The dark front of a restaurant robot's column and head frames two screens and hides a camera. x runs back from the drive axle; heights are from the floor.

- Advertising panel: glass at x -164.5, picture 230 x 410 mm upright, centred at height 651. No stray light beside it.
- Touch module: 228.6 x 143 x 3.5 mm behind a wider cover glass, tilted 45 degrees, in a face centred at x -144, height 1,047. The module sits 10.5 mm above that centre, up the slope.
- Depth camera, looking forward and down at 45 degrees: opening 80 x 13 mm at x -196, height 935.
- Fixing faces, all facing forward: x -153.8, y ±85, heights 405 and 925; x -118, y ±133, height 1,041.
- Side edges meet painted covers 3 mm thick, which can offer a lip; the seam must hide what is behind.
- Within 240 mm of the axle; guests' fingers and cleaning cloths.
- A clear cover, 2 mm thick, is glued over the front and closes the panel's window; a dark pane, glued on from inside, closes the camera's opening.
- 4,000 a year.

One moulding in black PC-ABS, 3 mm thick, frames both screens and leaves no joint between them. The mould opens forward, and every opening follows that direction.

The picture's window is 232 x 412 mm. A shroud with 2 mm walls runs back from it to x -165 all round, 0.5 mm short of the panel, to keep stray light out without touching the glass. The cut that shapes the side edges doesn't shorten it: that would leave about 4 mm at the top and 3.6 mm at the bottom, where light would get past. The window in the tilted face is cut along the pull too, and taller by the module's depth, so the module passes.

The camera looks through the ceiling of a recess under the chin. The recess runs out downward, which frees it in the mould.

Along most of the sides the inner half of the wall is cut back, and the edge lies over the neighbour's lip: a half lap with no view inside. Six 7 mm bosses reach back to the fixing faces and take 3.5 mm thread-forming screws from behind, out of the guests' sight. The four at y ±85 are about 40 mm long and cored 39 mm deep, which leaves about 3 mm of front. Cores 27 mm deep would take the screws, but the solid roots beyond them, nearly 8 mm thick, would leave sink marks in the front.

The part in CadQuery (millimetres):

```python
"""Bezel."""

import math
import cadquery as cq

SKIN, WALL = 3, 2.5  # this part's wall, as thick as the painted covers'; WALL only sets the radius of inside corners
COVE = WALL / 2
GAP = 0.5
FAR = 400  # beyond every cover
BOSS_D = 7
PILOT_D = 2.7
LAP = 3
LAP_Z = (400, 1045)
LAP_Y = 15
BODY = [
    (0, 201, -219, 201, 208, 2.15, 0.02),
    (0, 280, -217, 280, 205, 2.15, 0.02),
    (0, 366, -214, 366, 201, 2.25, 0.02),
    (-8, 443, -205, 443, 197, 2.45, 0.04),
    (-36, 575, -198, 575, 188, 2.6, 0.08),
    (-64, 700, -196, 700, 181, 2.65, 0.11),
    (-79, 805, -198, 805, 177, 2.7, 0.12),
    (-79, 900, -203, 900, 173, 2.75, 0.13),
    (-75, 937, -208, 945, 171, 2.85, 0.13),
    (-69, 968, -219, 1000, 169, 3.0, 0.14),
    (-63, 990, -214, 1052, 167, 3.3, 0.15),
    (-55, 1008, -178, 1098, 165, 3.7, 0.17),
    (-46, 1023, -120, 1115, 163, 4.0, 0.18),
    (-37, 1033, -78, 1119.5, 162, 4.0, 0.18),
    (-30, 1039, -50, 1121, 161, 4.0, 0.18),
    (-24, 1043, -33, 1116, 160, 4.0, 0.18),
    (-17, 1047, -22, 1102, 159, 4.0, 0.18),
    (-8, 1052, -10, 1099, 158, 4.0, 0.18),
    (10, 1060, 10, 1099, 156, 3.8, 0.18),
    (60, 1073, 60, 1099, 146, 3.5, 0.18),
    (88, 1077, 88, 1097, 135, 3.2, 0.18),
    (104, 1078.5, 104, 1093, 121, 3.0, 0.18),
    (114, 1079.4, 114, 1088, 103, 3.0, 0.18),
    (120, 1079.8, 120, 1083.5, 85, 3.0, 0.18),
]
FRONT_EDGE = [(-235, 358), (-214, 366), (-199, 375), (-183, 391), (-173, 410), (-168, 443), (-166, 490), (-165, 560), (-164, 674), (-166, 805), (-169, 885),
              (-167, 937), (-161, 971), (-145, 1007), (-120, 1043), (-93, 1078), (-62, 1113), (-42, 1135)]
BEZEL_FOOT = 367.5
BEZEL_TOP = 1120.5
CHIN, FACE_TILT, FACE_L = (-216, 975), 45, 204
FACE_PANEL, FACE_PLAY, FACE_RISE = (228.6, 143, 3.5), 1, 10.5  # outline of a 10.1 inch module, which sits above the middle
AD_Z = 651
AD_WINDOW = (232, 412)
AD_X = -164.5
EYE_X, EYE_Z, EYE_CHIN = -186, 925, 884  # recess of the upper depth camera: its deepest line, and where it runs out below
EYE_HALF = (52, 60)
EYE_WINDOW = (80, 13)
SEAT_X = -149
T = 4.76
BEZEL_BEAMS, BEZEL_SCREW_Y, BEAM_X = (405, 925), 85, SEAT_X - T
BROW_SCREW = (-118, 133, 1041)


def step_at(knots, s):
    """The number of the step between knots in which s lies."""
    return min(max(sum(k <= s for k in knots) - 1, 0), len(knots) - 2)


def running(lengths):
    """The running total of the lengths, from 0."""
    totals = [0]
    for length in lengths:
        totals.append(totals[-1] + length)
    return totals


def curve(rows, knots):
    """A smooth run through a table that never overshoots it."""
    steps = [b - a for a, b in zip(knots, knots[1:])]
    rates = [[(v - u) / h for u, v in zip(a, b)] for a, b, h in zip(rows, rows[1:], steps)]
    inner = [[3 * (g + h) / ((2 * h + g) / p + (h + 2 * g) / q) if p * q > 0 else 0 for p, q in zip(a, b)] for a, b, g, h in zip(rates, rates[1:], steps, steps[1:])]
    slopes = [rates[0], *inner, rates[-1]]

    def at(s):
        k = step_at(knots, s)
        t, h = (s - knots[k]) / steps[k], steps[k]
        return [(1 + 2 * t) * (1 - t) ** 2 * a + t * (1 - t) ** 2 * h * p + t * t * (3 - 2 * t) * b + t * t * (t - 1) * h * q
                for a, b, p, q in zip(rows[k], rows[k + 1], slopes[k], slopes[k + 1])]

    return at


def between(rows, z):
    """The row at height z, on straight lines between those of the table."""
    k = step_at([r[0] for r in rows], z)
    return [a + (b - a) * (z - rows[k][0]) / (rows[k + 1][0] - rows[k][0]) for a, b in zip(rows[k], rows[k + 1])]


def spread(first, last, count):
    return [first + (last - first) * k / count for k in range(count + 1)]


def unit_arch(n, past, count):
    """Evenly spaced points (across, up) on half a superellipse, whose legs run on past its foot."""
    turns = [(math.cos(t), math.sin(t)) for t in spread(0, math.pi, 400)]
    fine = [(1, -past - 1e-9), *((c / (q := (abs(c) ** n + abs(s) ** n) ** (1 / n)), s / q) for c, s in turns), (-1, -past - 1e-9)]
    run = running(math.dist(a, b) for a, b in zip(fine, fine[1:]))
    table = [(s, *p) for s, p in zip(run, fine)]
    return [between(table, s)[1:] for s in spread(0, run[-1], count)]


def arch(row, past=0.0, count=20):
    """The points of one cross-section, from its +y foot over the crown to its -y foot."""
    x, z, crown_x, crown_z, half, n, lean = row
    depth = math.hypot(crown_x - x, crown_z - z)
    return [cq.Vector(x + (crown_x - x) * v, (half - lean * v * depth) * u, z + (crown_z - z) * v)
            for u, v in unit_arch(n, past / math.hypot(depth, 2.5 * past), count)]


def ring(points):
    """A closed outline: one arch and its chord."""
    return cq.Wire.assembleEdges([
        cq.Edge.makeSpline(points, parameters=list(range(len(points)))),
        cq.Edge.makeLine(points[-1], points[0]),
    ])


def along(rows):
    """The rows as a curve, and how far along it each one lies."""
    knots = running((math.dist(a[:2], b[:2]) + math.dist(a[2:4], b[2:4]) + abs(a[4] - b[4]) / 2) / 2 for a, b in zip(rows, rows[1:]))
    return curve(rows, knots), knots


def sections(rows, first, last, count, wall=0.0, past=4.0):
    """Outlines from row first to row last, set in by wall."""
    run, knots = along(rows)
    rings = []
    for s in spread(knots[first], knots[last], count):
        (x, z, crown_x, crown_z, half, n, lean), a, b = run(s), run(s - 3), run(s + 3)
        up, travel = cq.Vector(crown_x - x, crown_z - z), cq.Vector(b[2] - a[2], b[3] - a[3])
        way = up.normalized()
        crown = cq.Vector(crown_x, crown_z) - way * (wall / max(abs(way.cross(travel.normalized()).z), 0.45))
        foot = crown - way * (max((crown - cq.Vector(x, z)).dot(way), 4) if wall > 0 else up.Length)
        half -= wall * min(math.hypot(1, (b[4] - a[4]) / math.dist(a[:2], b[:2])), 4)
        rings.append(ring(arch((foot.x, foot.y, crown.x, crown.y, half, n, lean), past)))
    return rings


def slab(x=(-FAR, FAR), y=(-FAR, FAR), z=(-FAR, 4 * FAR)):
    return cq.Workplane("XY", origin=(x[0], y[0], z[0])).box(x[1] - x[0], y[1] - y[0], z[1] - z[0], centered=False)


def before_front(offset):
    """All that lies before the front edge, offset to its right."""
    line = cq.Edge.makeSpline([cq.Vector(x, 0, z) for x, z in FRONT_EDGE])
    points = []
    for t in spread(0, 1, 6 * len(FRONT_EDGE)):
        p, way = line.positionAt(t), line.tangentAt(t)
        points.append((p.x + way.z * offset, p.z - way.x * offset))
    return (
        cq.Workplane("XZ", origin=(0, FAR, 0))
        .moveTo(-FAR, points[0][1])
        .lineTo(*points[0])
        .spline(points[1:], includeCurrent=True)
        .lineTo(points[-1][0], 3 * FAR)
        .lineTo(-FAR, 3 * FAR)
        .close()
        .extrude(2 * FAR)
    )


def face_plane(depth=0.0):
    """The touchscreen's plane, about its middle: x to the robot's left, y up the slope, z outward."""
    c, s = math.cos(math.radians(FACE_TILT)), math.sin(math.radians(FACE_TILT))
    return cq.Plane((CHIN[0] + c * FACE_L / 2 + s * depth, 0, CHIN[1] + s * FACE_L / 2 - c * depth), (0, -1, 0), (-s, 0, c))


def before_face(depth=0.0):
    return cq.Workplane(face_plane(depth)).moveTo(0, FAR / 6).rect(FAR, FAR).extrude(FAR / 2)


def peg(at, length, d, draft=0.5):
    """A boss or hole from at towards the front, which widens by its draft."""
    far = d / 2 + length * math.tan(math.radians(draft))
    return cq.Workplane(obj=cq.Solid.makeCone(d / 2, far, length, cq.Vector(*at), cq.Vector(-1, 0, 0)))


def pilot(at, depth, mouth=PILOT_D + 0.1):
    x, y, z = at
    return peg((x + 1, y, z), depth + 1, mouth, -0.5)


def rounded(width, height, r):
    return cq.Sketch().rect(width, height).vertices().fillet(r).reset()


def across_x(x, z):
    """A plane that faces the front, with its width across the robot."""
    return cq.Plane((x, 0, z), (0, -1, 0), (-1, 0, 0))


def pad(plane, width, height, r, length):
    """A rounded block from plane along its normal."""
    return cq.Workplane(plane).placeSketch(rounded(width, height, r)).extrude(length)


def inside_corners(part):
    """The edges where two faces meet in a sharp inside corner."""
    body = part.val()

    def is_inside_corner(e):
        if e.Length() < 1e-4:
            return False
        at = e.positionAt(0.5)
        normals = [f.normalAt(at) for f in e.ancestors(body, "Face").Faces()]
        if len(normals) < 2:
            return False
        a, b = normals[:2]
        return a.cross(b).Length > 0.4 and body.isInside(at + (a - b) * 0.1)

    return part.edges().filter(is_inside_corner)


def screen_body(wall=0.0):
    """From below the screen to the crest of the head."""
    return cq.Workplane(obj=cq.Solid.makeLoft(sections(BODY, 1, 15, 52, wall)))


def beside_gates(half, z):
    return slab(z=z).cut(slab(y=(-half, half)))


def eye_recess(grow=0.0):
    """Under the chin: the upper depth camera looks down through its ceiling."""
    x, deep = EYE_X + 1.2 * grow, 30
    run = (EYE_Z - EYE_CHIN) / 15
    profile = (
        cq.Workplane("XZ", origin=(0, FAR, 0))
        .polyline([(x, EYE_Z + 0.2 * grow), (x - deep, EYE_Z + 0.2 * grow + deep), (x - deep, EYE_Z - deep * run)])
        .close()
        .extrude(2 * FAR)
    )
    plan = [
        cq.Wire.makePolygon(
            [cq.Vector(u, s * (w + grow + flare), z)
             for w, z, s in ((EYE_HALF[0] - 6, 960, 1), (EYE_HALF[0] - 6, 960, -1), (EYE_HALF[1] + 6, 830, -1), (EYE_HALF[1] + 6, 830, 1))],
            close=True,
        )
        for u, flare in ((EYE_X + 10, -2), (EYE_X - 40, 4))
    ]
    return profile.intersect(cq.Workplane(obj=cq.Solid.makeLoft(plan, True)))


def ad_window(grow=0.0):
    """The screen's opening, with a shroud that reaches back to the panel."""
    near, far = (rounded(AD_WINDOW[0] + 2 * g, AD_WINDOW[1] + 2 * g, 2 + g) for g in (grow, grow + 2))
    opening = (
        cq.Workplane(across_x(AD_X - 0.5 + (0 if grow else 2), AD_Z))
        .placeSketch(near, far.moved(cq.Location(cq.Vector(0, 0, 60))))
        .loft(ruled=True)
    )
    return cq.Workplane(obj=opening.val().transformGeometry(cq.Matrix()))


def bezel_room():
    return screen_body(SKIN).cut(before_face(SKIN)).cut(eye_recess(SKIN)).cut(ad_window(SKIN - 1))


def bezel_rebate():
    zone = beside_gates(LAP_Y - GAP, (LAP_Z[0] - GAP, 3 * FAR)).cut(ad_window(SKIN - GAP))
    return zone.intersect(before_front(1)).cut(before_front(-LAP - GAP)).intersect(screen_body(SKIN / 2))


def brow_screws():
    x, y, z = BROW_SCREW
    return [(x, s * y, z) for s in (-1, 1)]


seats = [(BEAM_X, s * BEZEL_SCREW_Y, z) for z in BEZEL_BEAMS for s in (-1, 1)]
depth = FACE_PANEL[2]  # the window runs along x, as the mould opens
window = rounded(FACE_PANEL[0] + 2 * FACE_PLAY, FACE_PANEL[1] + 2 * FACE_PLAY + depth, 2).faces().val()
window = window.moved(cq.Location(face_plane(depth)) * cq.Location(cq.Vector(0, FACE_RISE + depth / 2, 0)))
room = bezel_room()
room_walls = room.shells().val()

bezel = (
    screen_body()
    .cut(before_face())
    .intersect(before_front(-GAP / 2).intersect(slab(z=(BEZEL_FOOT, BEZEL_TOP))))
    .cut(bezel_rebate())
    # The cuts along the side edges shorten the shroud; this block restores it, and the room trims the block to the shroud's outline
    .union(pad(across_x(AD_X + 5, AD_Z), *(size + 4.5 for size in AD_WINDOW), 4, 10))
    .cut(room)
)
bezel = (
    inside_corners(bezel)
    .filter(lambda e: cq.Vertex.makeVertex(*e.positionAt(0.5).toTuple()).distance(room_walls) < 0.01)
    .fillet(COVE)
)
bezel = (
    bezel.cut(eye_recess())
    .cut(ad_window())
    .cut(pad(across_x(EYE_X, EYE_Z + 10), *EYE_WINDOW, 6, 25))
    .cut(cq.Workplane(obj=cq.Solid.extrudeLinear(window, cq.Vector(-10, 0, 0))))
)
mid_skin = screen_body(SKIN / 2)
for p in seats:
    bezel = bezel.union(peg(p, 60, BOSS_D).intersect(mid_skin))
for p in brow_screws():
    bezel = bezel.union(peg(p, 40, BOSS_D).cut(before_face(SKIN / 2)))
# The long bosses are cored nearly to the front, which would sink over solid roots
for hole in [pilot(p, 39) for p in seats] + [pilot(p, 25) for p in brow_screws()]:
    bezel = bezel.cut(hole)

result = bezel
```
